- Main tube of a binocular microscope. It joins the nosepiece below to the drawtube and prism head above, and rides on the coarse focus.
- Datum: the lower end, on the optical axis. The shoulders of two brass end rings are 80 mm apart.
- The lower ring has a spigot of 46.46 mm, 9 mm long; the upper ring's is as wide and 3 mm long. Below it, a lug 9 mm wide at the back, which takes the ring's screw, reaches out to the same radius and down to 14 mm from the shoulder. Both rings must sit true to the axis.
- At the back, a flat-faced brass slide, 12 mm wide, stands 24.25 mm from the axis, from 0.5 to 78.3 mm above the datum. M3 screws run from it into the two rings, 5 and 71 mm above the datum.
- A sleeve 37 mm across hangs inside, and the light path must stay open.
- Everything on the coarse focus weighs about 15 N. The stand is close to its tipping limit, so weight this high up counts.
- The instrument is laid horizontal at times. It lives indoors, in black and brass.
- 300 a year.

Weight decides the material. The tube holds some 20 cm³ of metal: about 0.05 kg in aluminium and 0.17 kg in brass. The 0.12 kg saved would sit near the top of a stand that is close to tipping, and the focus would have to lift it.

It is turned from 6061 tube and painted black.

- It measures 49.5 mm outside and 46 mm inside, a wall of 1.75 mm.
- Each end is bored to 46.5 mm for the spigots, 10 mm deep below and 15 mm above. That is 1 mm deeper than the lower spigot and the upper ring's lug, so the rings seat on their shoulders.
- A flat 0.5 mm deep runs the whole length at the back. It is 9.9 mm wide, and the slide lies on it without rocking.
- Two 3.4 mm holes pass the M3 screws. The wall there is only 1 mm thick, but it is clamped between slide and ring, so the screws do not pull on the thin wall alone.

The part in FreeCAD (millimetres):

```python
"""Body tube."""

import FreeCAD as App
import Part
from FreeCAD import Vector

CLEAR = {1.6: 1.8, 2: 2.3, 2.5: 2.8, 3: 3.4, 4: 4.5, 5: 5.5}
TUBE_D = 49.5
TUBE_BORE = 46
TUBE_L = 80
TUBE_SEAT = 46.5
TUBE_FLAT = 24.25
TUBE_SCREWS = (5, TUBE_L - 9)
Y = Vector(0, 1, 0)
Z = Vector(0, 0, 1)


def rod(d, at, along, length):
    return Part.makeCylinder(d / 2, length, Vector(*at), along)


tube = rod(TUBE_D, (0, 0, 0), Z, TUBE_L)
tube = tube.cut(rod(TUBE_BORE, (0, 0, 0), Z, TUBE_L))
tube = tube.cut(rod(TUBE_SEAT, (0, 0, 0), Z, 10))
tube = tube.cut(rod(TUBE_SEAT, (0, 0, TUBE_L), -Z, 15))
tube = tube.cut(Part.makeBox(TUBE_D, TUBE_D - TUBE_FLAT, TUBE_L, Vector(-TUBE_D / 2, TUBE_FLAT, 0)))
for z in TUBE_SCREWS:
    tube = tube.cut(rod(CLEAR[3], (0, TUBE_FLAT, z), -Y, 3))

result = tube.removeSplitter()
Part.show(result)
```
